Each end of a walking toy's crankshaft needs one of these, to drive a rod and carry a front leg.

- Datum: crank axis, with distances outward from the toy's middle plane.
- Shaft: 3 mm square steel, its corners rounded to 0.3 mm, ending at 26 mm. A clutch part on it ends at 8.35 mm.
- Gearbox bearing: 7.35 mm bore, from 15.5 to 18.5 mm.
- Rod: acetal, 14.2 mm bore that narrows outward to 14.0 mm, from 19.3 to 30.1 mm, its centre 3 mm off the crank axis.
- Leg: acetal, 6.6 mm bore that narrows outward to 6.2 mm, from 30.4 to 53.3 mm, on the rod's centre, with a 0.3 mm chamfer at its inner mouth. A washer-head screw, 2.6 x 8, keeps it on, and the toy's shell lets it move outward by only 0.3 mm.
- 100 rpm both ways; torque up to 0.1 N m.
- Foot load at 56.9 mm: about 5 N walking, 55 N in a rare hard push.
- Greased; 200,000 a year, one type for both ends.

Three running faces sit on two parallel axes, and one moulding keeps them true: a 7.2 mm journal, a 14 mm lobe set 3 mm off, and a 6.4 mm axle on the lobe's centre. Injection-moulded PA6 is tough, and the acetal rod and leg run on a different plastic.

The square bore is tight only over its last 3 mm, at the shaft's end, and widens toward its mouth. The press is short, and the draft frees the core. The shaft bottoms at 26 mm, which sets the position.

The lobe is cored from inside to a wall of about 2 mm, so that it doesn't sink out of round. The axle has a pilot hole for the screw.

The axle's root is the weak place. Walking gives 5 x 26.8 / 25.7 = 5 MPa. The hard push gives 57 MPa, which dry nylon bears but moist nylon may not, so that case must be tested. Both figures are for a smooth axle. In a sharp corner with the lobe's face, the stress would peak at about three times as much and even dry nylon might crack. So that corner has a radius of 0.4 mm, for which the chamfer in the leg's bore leaves room. The hard push still peaks at about 2 x 57 = 114 MPa, more than the 80 MPa or so at which dry nylon yields, so it must be tested on dry parts as well as moist ones. If they crack, a larger radius is needed, and a larger chamfer in the leg's bore with it.

The part in CadQuery (millimetres):

```python
"""Eccentric. Its lobe drives the rod, and its axle the front leg. The shaft's end stops it one way and the leg, which the toy's shell holds in, the other, so its press only takes out the play."""

import math
import cadquery as cq

DRAFT = 0.5

SCREW_PILOT = 2.1
SHAFT, SHAFT_L, THROW = 3, 52, 3
NOSE_D, NOSE_Y, JOURNAL_D, JOURNAL_Y, LOBE_D, LOBE_Y = 5.4, 8.5, 7.2, 15.4, 14, (18.8, 30.1)
AXLE_D = 6.4
AXLE_END = 53.4
ROOT_R = 0.4  # where the axle meets the lobe; the chamfer in the leg's bore clears it


def tan(degrees):
    return math.tan(math.radians(degrees))


def post(at, d, a, b, draft=DRAFT):
    """A boss or hole of diameter d at depth a, widening by the draft toward depth b."""
    height = abs(b - a)
    return cq.Workplane(
        obj=cq.Solid.makeCone(
            d / 2,
            d / 2 + height * tan(draft),
            height,
            cq.Vector(at[0], at[1], a),
            cq.Vector(0, 0, 1 if b > a else -1),
        )
    )


def square_hole(size, a, b, draft=0):
    """A square hole of that size at its upper end a, widening by the draft down to b."""
    growth = (a - b) * tan(draft)
    mouth = size + 2 * growth
    profile = cq.Sketch().rect(mouth, mouth).vertices().fillet(0.3 + growth)
    return cq.Workplane("XY", origin=(0, 0, b)).placeSketch(profile).extrude(a - b, taper=draft)


def axle(at):
    """The leg's axle, which stands on a shoulder just inside the leg."""
    return post(at, AXLE_D, LOBE_Y[1], AXLE_END, -DRAFT).faces(">Z").edges().chamfer(0.3)


(near, far), floor, lobe = LOBE_Y, SHAFT_L / 2, (THROW, 0)

eccentric = (
    post(lobe, LOBE_D, near, far, -DRAFT)
    .faces(">Z").edges().chamfer(0.3)
    .union(axle(lobe))
)

# the axle's root is the shorter edge on the lobe's face
root = cq.selectors.BoxSelector(
    (THROW - AXLE_D / 2 - 0.5, -AXLE_D / 2 - 0.5, far - 0.1),
    (THROW + AXLE_D / 2 + 0.5, AXLE_D / 2 + 0.5, far + 0.1),
    boundingbox=True,
)
eccentric = eccentric.edges(root).fillet(ROOT_R)

eccentric = (
    eccentric
    .cut(post(lobe, LOBE_D - 3.9, far - 2, near))
    .union(post((0, 0), NOSE_D, JOURNAL_Y, NOSE_Y, -DRAFT))
    .union(post((0, 0), JOURNAL_D, near, JOURNAL_Y, -DRAFT))
    .union(post((0, 0), JOURNAL_D, near, far - 1))
    .cut(square_hole(SHAFT - 0.03, floor, floor - 3))  # tight at its floor
    .cut(square_hole(SHAFT - 0.03, floor - 3, NOSE_Y, DRAFT))
    .cut(square_hole(SHAFT, NOSE_Y + 0.8, NOSE_Y - 0.1, 25))
    .cut(post(lobe, SCREW_PILOT + 0.05, AXLE_END, far + 1, -DRAFT))
    .cut(post((0, 0), 2.2, floor, far - 1.7, -DRAFT))
)

result = eccentric
```
